- Job: carry two free wheels and half the weight of a 5.8 kg pool robot.
- Datum: the axle's middle.
- Wheels have 12.3 mm bores, and their tyres touch the ground at ±194. A washer inside each wheel must be kept from moving inward past ±163.3.
- A cap at each end bears on the axle at ±197.5 and is held by an M4 x 8 screw that reaches 5.5 mm in.
- An upright 5 mm pin passes through at 25 mm from the middle, and the body's 28 N rests there. The front axle swings 5° each way on it; bushes hold the rear one square and keep its washers in place. Allow three times the 28 N for knocks.
- Chlorinated water, no grease.
- 40,000 a year.

The worst section is the pin hole. With 28 N at 25 mm from the middle and wheels at ±194, the moment is 28 x 169 x 219 / 388 = 2.7 N·m. In 12 mm bar with a 5.3 mm hole the stress is about 45 MPa, or 134 MPa in a knock. That stays under the 205 MPa or so at which annealed 316 yields. A 10 mm bar would pass 300 MPa.

Bright 316 bar already has the surface that the wheels run on, so it is only cut to 395 mm, tapped, grooved and cross-drilled. Each end is tapped M4, 9 mm deep, in a 12 mm drilling, which leaves room below the screw. On the front axle, grooves of 11.5 x 1.1 mm take standard circlips, whose outer faces hold the washers at ±163.3. The rear axle's grooves stay empty, so one part serves both. The pin hole has 0.3 mm of play for the swing.

The part in build123d (millimetres):

```python
"""Axle. Stainless bar with tapped ends, two circlip grooves and the king pin's hole. z runs along the axle from its middle, y is up."""

import math
from build123d import *

DRAFT = 0.6
AXLE_D = 12
AXLE_EDGE = 0.5
AXLE_END = 197.5
AXLE_THREAD = (4, 9, 3.3, 12)
KINGPIN_HOLE = 5.3
KINGPIN_Y = 25
WASHER_Y = 163.3
CLIP_GROOVE = 11.5
CLIP_SLOT = 1.1


def sin(angle):
    return math.sin(math.radians(angle))


def cos(angle):
    return math.cos(math.radians(angle))


def tan(angle):
    return math.tan(math.radians(angle))


def outline(points, plane=Plane.XZ):
    """A closed outline; a third number rounds that corner."""
    area = sum(a[0] * b[1] - b[0] * a[1] for a, b in zip(points, [*points[1:], points[0]]))
    with BuildSketch(plane) as sketch:
        Polygon(*[p[:2] for p in (points if area > 0 else points[::-1])], align=None)
        for u, v, radius in [p for p in points if len(p) > 2]:
            fillet(sketch.vertices().sort_by_distance((u, v, 0))[0], radius)
    return sketch.sketch


def post(plane, diameter, length, draft=DRAFT):
    """A round boss or core pin that stands on the plane and narrows by its draft."""
    if not draft:
        return Solid.make_cylinder(diameter / 2, length, plane)
    return Solid.make_cone(diameter / 2, diameter / 2 - length * tan(draft), length, plane)


def aimed(point, heading, climb):
    """A plane at the point, whose z runs along the heading and climb."""
    return Plane(point, (-sin(heading), cos(heading), 0), (cos(heading) * cos(climb), sin(heading) * cos(climb), sin(climb)))


r, floor, (thread, depth, drill, drilled) = AXLE_D / 2, CLIP_GROOVE / 2, AXLE_THREAD
hole = [(0, drilled), (drill / 2, drilled - drill / 2 / tan(59)), (drill / 2, depth), (thread / 2, depth), (thread / 2, 0)]
half = [*[(u, AXLE_END - v) for u, v in hole], (r - AXLE_EDGE, AXLE_END), (r, AXLE_END - AXLE_EDGE),
        (r, WASHER_Y), (floor, WASHER_Y), (floor, WASHER_Y - CLIP_SLOT), (r, WASHER_Y - CLIP_SLOT)]
with BuildPart() as axle:
    revolve(outline([*half, *[(u, -v) for u, v in half[::-1]]]))
    add(post(aimed((0, -r, KINGPIN_Y), 90, 0), KINGPIN_HOLE, AXLE_D, 0), mode=Mode.SUBTRACT)

result = axle.part
```
